For a robot joint, design the ring by which it bolts to the arm's fixed link. Distances run rearward from the mounting face.

- Link: socket of 92.5 mm bore, 13 mm deep; twelve M4 screws on 84 mm.
- Output bearing: fixed rim, 90 mm outside and 71 mm inside at its front face, from 8 to 25.6 mm. Clamp it with twelve M3 × 35 screws on the same 84 mm circle, whose threads start at 31 mm and need 7 mm of engagement. Heads are 5.5 × 3 mm and must lie below the face.
- Motor housing: 93.5 mm outside, starts at 22 mm, and must not share the clamping load.
- Turning output: a 74 mm flange reaches in to 1.6 mm; behind it a 70 mm rim runs to 6.1 mm. A 70 × 76 × 4 mm lip seal rides on that rim.
- Loads: 191 Nm of torque, 187 Nm of tilt, and about 45 W of heat from the bearing's rim into the link.
- Splashes; 1,000 a year.

This ring is both a clamp and a heat path, so it is aluminium 6061, turned from tube and anodised.

A collar bored 90.03 mm reaches back over 13.7 mm of the bearing's rim. That gives π × 90 × 13.7 = 3,900 mm² for heat to cross, through a film of paste. The collar stops at 21.7 mm, 0.3 mm short of the motor housing, so the screws load only the bearing.

The M3 heads sit 3.2 mm deep, which puts 7.2 mm of screw into the thread and leaves 4.8 mm of metal beneath them. The twelve M4 threads lie halfway between, through the full 8 mm.

The seal sits in a 76 mm bore from the front. A 73 mm lip at 6 mm stops it and clears the turning 70 mm rim. The outside is 92.5 mm for the socket, then steps up to 93.5 mm at 13.5 mm to line up with the housing.

The model, in build123d:

```python
"""Front ring. The mounting face. Its collar takes the heat from the bearing's rim and leads it into the link."""

from math import cos, radians, sin
from build123d import *

SLIP = 0.03                     # of the collar's bore over the bearing's rim, on the diameter
STACK_SEAM = 0.3                # between the collar and the motor housing, so that they don't share the clamping load
EDGE = 0.3
LEAD = 0.5
M3_CLEAR = 3.4
M3_SINK_D = 5.9
HEAD_SINK = 3.2
RING_PILOT_D = 92.5
BARREL_D = 93.5
RING_STEP_Z = 13.5
BARREL_Z = 22
SEAL_W = 4
GEAR_D = 90
BRIM_PCD = 84
BRIM_SCREWS = 12
BEARING_Z = 8
MOUNT_FIRST = 180 / BRIM_SCREWS
OUTPUT_SEAL_D, OUTPUT_SEAL_Z, RING_BORE = 76, 2, 73


def polar(radius, angle):
    return radius * cos(radians(angle)), radius * sin(radians(angle))


def circle_of(pcd, count, first=0):
    return [polar(pcd / 2, first + 360 * k / count) for k in range(count)]


def contour(corners):
    """Points (radius, z) of a turned contour. A corner is (diameter, z), or (diameter, z, chamfer)."""
    points = []
    for k, (d, z, *broken) in enumerate(corners):
        here = Vector(d / 2, z)
        if not broken:
            points.append((here.X, here.Y))
            continue
        for other in (corners[k - 1], corners[(k + 1) % len(corners)]):
            point = here + (Vector(other[0] / 2, other[1]) - here).normalized() * broken[0]
            points.append((point.X, point.Y))
    return points


def section(corners):
    """The half section of a turned piece."""
    with BuildSketch(Plane.XZ) as half:
        with BuildLine():
            Polyline(contour(corners), close=True)
        make_face()
    return half.sketch


def drill(places, d, start, end):
    """Flat-bottomed or through holes along z."""
    with Locations(*[(x, y, (start + end) / 2) for x, y in places]):
        Cylinder(d / 2, abs(end - start), mode=Mode.SUBTRACT)


BRIM_HOLES = circle_of(BRIM_PCD, BRIM_SCREWS)
MOUNT_HOLES = circle_of(BRIM_PCD, BRIM_SCREWS, MOUNT_FIRST)
FRONT_RING = [(OUTPUT_SEAL_D, 0, LEAD), (RING_PILOT_D, 0, LEAD), (RING_PILOT_D, RING_STEP_Z), (BARREL_D, RING_STEP_Z),
              (BARREL_D, BARREL_Z - STACK_SEAM, LEAD), (GEAR_D + SLIP, BARREL_Z - STACK_SEAM, EDGE), (GEAR_D + SLIP, BEARING_Z),
              (RING_BORE, BEARING_Z, EDGE), (RING_BORE, OUTPUT_SEAL_Z + SEAL_W), (OUTPUT_SEAL_D, OUTPUT_SEAL_Z + SEAL_W)]

with BuildPart() as part:
    revolve(section(FRONT_RING), Axis.Z)
    drill(BRIM_HOLES, M3_CLEAR, 0, BEARING_Z)
    drill(BRIM_HOLES, M3_SINK_D, 0, HEAD_SINK)
    drill(MOUNT_HOLES, 4, 0, BEARING_Z)     # M4 for the robot's link

result = part.part
```
